To give a small floor robot 500 Pa of suction, this fan wheel draws filtered air from above and throws it outward into a spiral housing. It sits on a motor can 24 mm in diameter and 8 mm high that turns at 9,000 rpm, anticlockwise seen from above, with 4 mN·m rated torque. Measured from the can's lower edge, the fixed motor base ends 0.8 mm below, the housing's cover lies 11.4 mm above with a central 40 mm inlet, and the nearest housing wall stands 29.8 mm from the axis. Plan for 780 running hours and 100,000 pieces a year.

The housing allows a wheel of 58 mm, whose rim runs at 27 m/s. With ρu² at 900 Pa, the wheel must turn 0.56 of it into pressure, so I choose many short, forward-curved blades.

There are 29 of them, 9 mm high. They start just outside the 40 mm inlet, so none blocks it, and their tops stay 1.2 mm below the cover. They are 1.3 mm thick at the foot and taper by 1° per side, which lets the mould pull straight up.

A 1.2 mm back plate carries the blades. In its middle a cup fits over the motor can with 0.03 to 0.12 mm of radial play, room for a film of adhesive that also centres the wheel.

Spinning stress in a flat disc is about density times rim speed squared, 0.8 MPa. The blades add more, because they stand on one face and bend the back plate: each weighs 0.1 g and pulls outward with 2.2 N, 4.9 mm above the plate's middle. Round the cup, all 29 make 3.6 N·mm per millimetre, or 15 MPa at most. ABS yields near 40 MPa, so plain ABS is enough, and its low weight keeps imbalance small. The gate lies in the middle of the cup's top, so that the melt reaches the rim evenly all round; a gate at the rim would warp the wheel and unbalance it.

The part in CadQuery (millimetres):

```python
"""Impeller. Centrifugal, with forward-curved blades; it draws from above, and turns anticlockwise seen from there.
z = 0 is the floor under the robot; the motor can reaches from z = 15, its lower edge, to z = 23."""

import math
import cadquery as cq

DRAFT = 1.0
IMPELLER_D = 58
BLADES = 29
EYE_D = 40
FAN_ROTOR = (24, 15, 23)
DECK = 26.4  # underside of the fan cover


def polar(radius, angle):
    return radius * math.cos(math.radians(angle)), radius * math.sin(math.radians(angle))


can, bottom, top = FAN_ROTOR
r, back = IMPELLER_D / 2, bottom + 1.2

spine = [cq.Vector(*p) for p in (polar(EYE_D / 2 + 1, 0), polar(r - 4, -0.5), polar(r - 0.9, 5))]
centre = cq.Edge.makeThreePointArc(*spine).arcCenter()


def beside(distance):
    """The three points of the spine, moved away from its centre."""
    return [(p + (p - centre).normalized() * distance).toTuple()[:2] for p in spine]


outer, inner = beside(1.3 / 2), beside(-1.3 / 2)
blade = (
    cq.Workplane("XY", origin=(0, 0, back - 0.3))
    .moveTo(*outer[0])
    .threePointArc(outer[1], outer[2])
    .tangentArcPoint(inner[2], relative=False)
    .threePointArc(inner[1], inner[0])
    .tangentArcPoint(outer[0], relative=False)
    .close()
    .extrude(DECK - 1.2 - (back - 0.3), taper=DRAFT)
)

impeller = (
    cq.Workplane("XZ")
    .polyline([
        (0, top),
        (can / 2 + 0.03, top),
        (can / 2 + 0.12, bottom),
        (r, bottom),
        (r, back),
        (can / 2 + 1.5, back),
        (can / 2 + 1.3, top + 1.2),
        (0, top + 1.2),
    ])
    .close()
    .revolve(360, (0, 0, 0), (0, 1, 0))
    .edges(">Z")
    .fillet(2)
)
for i in range(BLADES):
    impeller = impeller.union(blade.rotate((0, 0, 0), (0, 0, 1), i * 360 / BLADES))

result = impeller
```
